- A cross-piece in a welded arm. An air bellows stands on it and presses the arm down.
- Datum: the bellows' axis.
- The arm's two side cheeks have their inner faces 140 to each side; the piece is welded to both.
- The bellows' piston has a flat foot of 165. Two M8 screws from below, 45 to each side toward the cheeks, go 10 deep into it.
- An air fitting with a 17 hexagon screws into the middle of the foot from below.
- Force: up to 19.8 kN straight down, at 6 bar, with each move of the platform.
- Used indoors.
- Quantity: 40 a year.

Between the cheeks this piece is a short beam, 280 long, with 19.8 kN spread over the middle 165. The moment is 9.9 kN x (140 - 41) = 980 N m. The weakest section is at the middle, where the hole for the fitting takes 30 out of the width of 180. At 20 thick, 150 x 20² / 6 gives 98 MPa, a good reserve in S355 for a load that comes and goes.

The width of 180 leaves 7.5 of plate beyond the piston's foot on each side. The 30 hole lets the fitting's hexagon, about 20 over its corners, pass with room around it. Two plain holes of 9 take the M8 screws.

The piece is a rectangle with three holes, so it is laser-cut and drilled. Its length is the cheeks' spacing, and it sets their distance when the arm is welded.

The part in FreeCAD (millimetres):

```python
"""Bellows seat."""

import FreeCAD as App
import Part
from FreeCAD import Vector


def grid(xs, ys):
    return [(x, y) for x in xs for y in ys]


def either(*sizes):
    """Each size on both sides of the middle."""
    return [side * size for size in sizes for side in (-1, 1)]


CLEAR = {3: 3.4, 4: 4.5, 5: 5.5, 6: 6.6, 8: 9, 10: 11, 12: 13.5, 16: 17.5}
THICK = 20
CHEEK_X = 140
PISTON_D = 165
BELLOWS_HOLES = grid(either(45), [0])


def circles(points, d):
    return [Part.makeCylinder(d / 2, THICK, Vector(x, y, 0)) for x, y in points]


O = [(0, 0)]


def make_bellows_seat():
    width = PISTON_D + 15
    seat = Part.makeBox(2 * CHEEK_X, width, THICK, Vector(-CHEEK_X, -width / 2, 0))
    return seat.cut(circles(O, 30) + circles(BELLOWS_HOLES, CLEAR[8]))


result = make_bellows_seat()
Part.show(result)
```
